Every ground wheel of our tracked mower turns on a fixed axle between two steel cheeks, and this note is about that axle. Take the wheel's middle plane as datum.

The cheeks' inner faces are 36 mm to each side. They are 4 mm thick and have 11 mm holes, some of them slots for setting the track's tension. On the axle sit two ball bearings, 20 bore and 14 wide, centred 18 mm each way. A spacer between them and a collar outside each make a stack 70 long. Shims fill the rest of the gap.

The inner rings must not creep round the axle, and a mechanic must be able to take the wheel out with spanners. The worst bump puts 2,260 N on one wheel. Mud and water are constant. Quantity: 2,400 a year.

The rings are best held by clamping the whole stack endwise. I therefore make the axle 69.5 long, half a millimetre shorter than the stack, with a plain 10.5 mm hole right through. One long M10 bolt through cheeks and axle then presses on collars, rings and spacer, and the axle's own ends never take the clamping force.

A thread in each end would not let a mechanic take the wheel out with spanners alone: the bolts would be glued into their threads, and once one let go, the other would just turn the round axle in its bearings. The long bolt is put in from the machine's outer side, with a lock nut and no glue, and two spanners undo it.

I ask the designer of the beams for these bolts and nuts, in two lengths. The cheeks measure 80 over their outer faces. At the slots, a 4 mm tension plate and a 2 mm washer on each side make that 92, and the lock nut takes 11.4 more: M10 x 110. At the round holes, a 2.5 mm washer on each side makes it 85, or 96.4 with the nut: M10 x 100.

The diameter is 19.98 over the plating, so the bearings, whose bores may be as small as 19.99, slide on by hand. Chamfers of 1 mm lead them on.

The hole gives the bolt half a millimetre of play and leaves a wall of 4.7 mm. The worst bending is at a bearing: 1,130 N × 18 mm = 20.3 N m on 723 mm³, or 28 MPa. That is low for C45.

Turning suits a plain round piece with one close diameter. Zinc plating covers the outside; a coat of 8 µm adds 0.016 to the diameter, so the axle is turned to 19.96 first. Little zinc reaches the middle of the hole, so the bolt's shank is greased, lest it rust fast there.

The model, in FreeCAD:

```python
"""Axle. Half a millimetre short of its stack, so that its bolt clamps collars, inner rings and spacer."""

import FreeCAD as App
import Part
from FreeCAD import Vector

PLATE = 4
TRACK_X = 390
AXLE_D = 20
AXLE_BORE = 10.5  # for one long M10 bolt with a lock nut, which two spanners undo
AXLE_PLAY = 0.02
WHEEL_SHIM = (10.5, 28, 1)  # a wheel goes into its beam with 2 of play; shims of 0.5 to 1.5, chosen to suit, fill it
BEAM_X = 430
CHEEK_X = 2 * TRACK_X - BEAM_X
BEAM_GAP = BEAM_X - CHEEK_X - 2 * PLATE
STACK_W = BEAM_GAP - 2 * WHEEL_SHIM[2]
AXLE_L = STACK_W - 0.5

half = AXLE_L / 2
axle = Part.makeCylinder((AXLE_D - AXLE_PLAY) / 2, 2 * half, Vector(0, 0, -half))
axle = axle.makeChamfer(1, [e for e in axle.Edges if isinstance(e.Curve, Part.Circle)])
axle = axle.cut(Part.makeCylinder(AXLE_BORE / 2, 2 * half + 2, Vector(0, 0, -half - 1)))

result = axle
Part.show(result)
```
